A drone's hollow rear arm, moulded in PA6-GF30, is open underneath and has to be closed for good once its wires and lamps are in. Measured from the arm's pivot, with x along the arm and z up, the underside to be continued lies at z -7 as far as x 45 and climbs to z 0.3 at x 49; the opening runs from a 9.8 mm pivot pin to a round end of 11.2 mm radius about x 62.2, is 10.95 mm wide at its mouth, narrows to 10.43 mm at 0.6 mm depth, and has a ledge at 1.2 mm. A green and a red lamp stand just behind the climb, at y 2 and -2, and must be seen from below and from the side. Two go into each aircraft, 120,000 a year, and they are used dry.

A permanent joint in glass-filled nylon suggests an ultrasonic weld, and that needs the same material on both sides. So the cover is moulded in PA6-GF30.

It is 10.85 mm wide. It drops freely into the mouth, which locates it, and then meets the narrower step with 0.2 mm too much on each side. This excess melts as the cover sinks to the ledge. At 1.2 mm thick, it ends flush with the arm.

The material is opaque, so the light needs openings. Four slots, 0.9 mm wide at the foot and 0.7 mm at the top, run through the climb, from x 44 to 48.8, at 1.03 and 3.1 mm either side of the middle. A bar stands in front of each lamp, and its light leaves through the slots beside it. That saves a separate lens.

Round the pivot the cover is cut back in an arc, so that it stays off the pin.

The part in FreeCAD (millimetres):

```python
"""Rear cover."""

import math
import FreeCAD as App
import Part
from FreeCAD import Vector

WALL = 1.2
DRAFT = 0.6                     # degrees
PLAY = 0.2                      # running fits between mouldings
ROTOR_X, ROTOR_Y = 85, 82.5
REAR_HINGE = (27, 60)
REAR_REACH = math.dist(REAR_HINGE, (ROTOR_X, ROTOR_Y))
ARM_TOP, ARM_WALL = 9, 1.4
LEDGE = 0.55
POD_D = 24
REAR_WIDTH, REAR_BOTTOM, REAR_POD_BOTTOM = 12.4, -7, 0.3
REAR_KNEE, REAR_SLOTS_Y = (45, 49), (-3.1, -1.03, 1.03, 3.1)
MOTOR_Z = 5.6                   # seat in the pod
PIVOT_D = 9.8
PIVOT_L = 2.0


def lean(height, draft=DRAFT):
    return abs(height) * math.tan(math.radians(draft))


def rect(x0, x1, y0, y1, r=0):
    return [(x0, y0, r), (x1, y0, r), (x1, y1, r), (x0, y1, r)]


def inset(points, by):
    """The counterclockwise outline moved inward. A point's third number is its corner radius."""
    n = len(points)
    moved = []
    for i, p in enumerate(points):
        here = Vector(*p[:2], 0)
        a = (here - Vector(*points[i - 1][:2], 0)).normalize()
        b = (Vector(*points[(i + 1) % n][:2], 0) - here).normalize()
        turn = a.cross(b).z
        q = here + (b - a) * (by / turn)
        r = p[2] if len(p) > 2 else 0
        moved.append((q.x, q.y, r and max(r - math.copysign(1, turn) * by, 0.25)))
    return moved


def sketch(points, at=0):
    """A wire from an outline with rounded corners."""
    corners, edges = [], []
    for i, p in enumerate(points):
        here, r = Vector(*p[:2], at), p[2] if len(p) > 2 else 0
        a, b = ((Vector(*points[k % len(points)][:2], at) - here).normalize() for k in (i - 1, i + 1))
        if r:
            half = a.getAngle(b) / 2
            reach = r / math.tan(half)
            middle = here + (a + b).normalize() * (r / math.sin(half) - r)
            corners.append([here + a * reach, middle, here + b * reach])
        else:
            corners.append([here])
    for corner, following in zip(corners, corners[1:] + corners[:1]):
        if len(corner) == 3:
            edges.append(Part.Arc(*corner).toShape())
        edges.append(Part.LineSegment(corner[-1], following[0]).toShape())
    return Part.Wire(edges)


def prism(points, start, end, draft=DRAFT):
    """The outline at start, extruded to end and narrowing by the draft."""
    return Part.makeLoft([sketch(points, start), sketch(inset(points, lean(end - start, draft)), end)], True, True)


def post(at, d, start, end, draft=DRAFT):
    """A round pin, d across at start."""
    return Part.makeCone(d / 2, d / 2 - lean(end - start, draft), end - start, Vector(*at, start))


def rear_plan(start):
    half, neck = REAR_WIDTH / 2, REAR_REACH - POD_D / 2
    return [(start, -half), (neck + 0.6, -half, 4), (neck + 5, -half - 3), (neck + 5, half + 3), (neck + 0.6, half, 4), (start, half)]


def rear_room(wall):
    """The hollow of the rear arm, open underneath."""
    bottom, start = REAR_BOTTOM - PIVOT_L - 1, PIVOT_D / 2 - 0.8
    channel = prism(inset(rear_plan(start), wall - lean(bottom)), bottom, ARM_TOP - wall)
    pod_room = post((REAR_REACH, 0), POD_D - 2 * wall + 2 * lean(bottom), bottom, MOTOR_Z - wall)
    return channel.fuse(pod_room).removeSplitter()


def rear_floor(rise):
    """The underside of the rear arm as a bent plate, rise thick."""
    low, high = REAR_KNEE
    outline = [(-10, REAR_BOTTOM), (low, REAR_BOTTOM, 3.5), (high, REAR_POD_BOTTOM, 2.5), (90, REAR_POD_BOTTOM),
               (90, REAR_POD_BOTTOM + rise), (high - rise / 2, REAR_POD_BOTTOM + rise, 2.5 + rise),
               (low - rise / 2, REAR_BOTTOM + rise, 3.5 - rise), (-10, REAR_BOTTOM + rise)]
    face = Part.Face(sketch(outline))
    face.Placement = App.Placement(Vector(0, 25, 0), App.Rotation(Vector(1, 0, 0), 90))
    return face.extrude(Vector(0, -50, 0))


cover = rear_floor(WALL).common(rear_room(ARM_WALL - LEDGE))
cover = cover.cut(post((0, 0), PIVOT_D + 1.4 + PLAY, -12, 0, -DRAFT))     # round the pivot
for y in REAR_SLOTS_Y:
    cover = cover.cut(prism(rect(REAR_KNEE[0] - 1, REAR_KNEE[1] - 0.2, y - 0.5, y + 0.5), -9, 3, 1))     # the rear light shines out here

result = cover.removeSplitter()
Part.show(result)
```
